A lead screw pulls the slider of a small plate lift with up to 90 N. One flanged ball bearing takes all of that pull, and this part holds the bearing.

Measured from the carriage's top face, the screw's axis is 51.5 mm up and parallel to it. The bearing is an F625: 16 mm outside, 5 mm wide, with an 18 mm flange 1 mm thick on the motor's side. The pull presses the flange toward the slider. Two M4 countersunk screws come up through the carriage, 7 mm either side of the axis, and reach 8 mm above it. A neighbouring bracket leaves 15 mm beside the axis on one side. The shaft must stay square to the part, or the screw will bind in its nut.

Volume is 200 a year.

The pull acts 51.5 mm above the foot, so bending there decides the section: 90 × 51.5 = 4,640 N mm. With 24 × 8 mm of aluminium, and the two tapped holes counted as if they went right through the thickness, the stress is 27 MPa. Each foot screw sees about 580 N from the tilting, which an M4 carries.

I cut the outline by laser from 8 mm plate and then mill the foot square to the face, since an error there would tilt the bearing. The top is a 12 mm radius around the bore, which leaves a 4 mm wall and stays within the 15 mm beside the neighbour. The bore is reamed to 15.99 mm for a light press fit. It goes straight through: the bearing's flange rests on the face, so no shoulder has to be cut. The foot threads are 10 mm deep. The plate is anodised with the bore plugged, since a film 0.01 mm thick would close the bore by about 0.01 mm and make the press too tight.

CAD program (build123d, mm):

```python
"""Bearing plate. Its origin is on the screw's axis, on the face toward the slider.

The foot, which stands on the carriage, is at y = -51.5, and z points toward the motor.
"""

from build123d import *

T = 1.5
FOOT_H = 8
FLOOR_Z = FOOT_H + T
PLATE_T = 8
BED_Z = FLOOR_Z + PLATE_T
X_RAIL = dict(w=15, h=10, length=230, pitch=40, count=6, sink=4.5, top=16, block=(58.8, 32), holes=25, thread=4)
CARRIAGE_Z = BED_Z + X_RAIL["top"]
STAGE_Z = CARRIAGE_Z + PLATE_T
BEARING_FEET = (-7, 7)
SCREW_Z = 93
BEARING_SEAT = 15.99
PITCH = {2: 0.4, 3: 0.5, 4: 0.7, 5: 0.8, 6: 1}
FACING = {"+z": Rot(0, 0, 0), "-z": Rot(180, 0, 0), "-y": Rot(90, 0, 0), "+y": Rot(-90, 0, 0), "+x": Rot(0, 90, 0), "-x": Rot(0, -90, 0)}
CUT = Mode.SUBTRACT


def spots(points, level=0, out="+z"):
    """Places on the face that looks toward `out` at that level; the points give the other two axes."""
    k = "xyz".index(out[1])
    return [Pos(*p[:k], level, *p[k:]) * FACING[out] for p in points]


def row(xs, y=0):
    return [(x, y) for x in xs]


def drill(places, d, depth):
    with Locations(*places):
        Cylinder(d / 2, depth, align=(Align.CENTER, Align.CENTER, Align.MAX), mode=CUT)


def tap(places, d, depth):
    """A blind thread, its core drilled three pitches deeper."""
    drill(places, d, depth)
    drill(places, d - PITCH[d], depth + 3 * PITCH[d])


height = SCREW_Z - STAGE_Z
with BuildPart() as plate:
    with BuildSketch():
        Circle(12)
        Rectangle(24, height, align=(Align.CENTER, Align.MAX))
    extrude(amount=PLATE_T)
    drill(spots([(0, 0)], PLATE_T), BEARING_SEAT, PLATE_T)
    tap(spots(row(BEARING_FEET, PLATE_T / 2), -height, "-y"), 4, 10)

result = plate.part
```
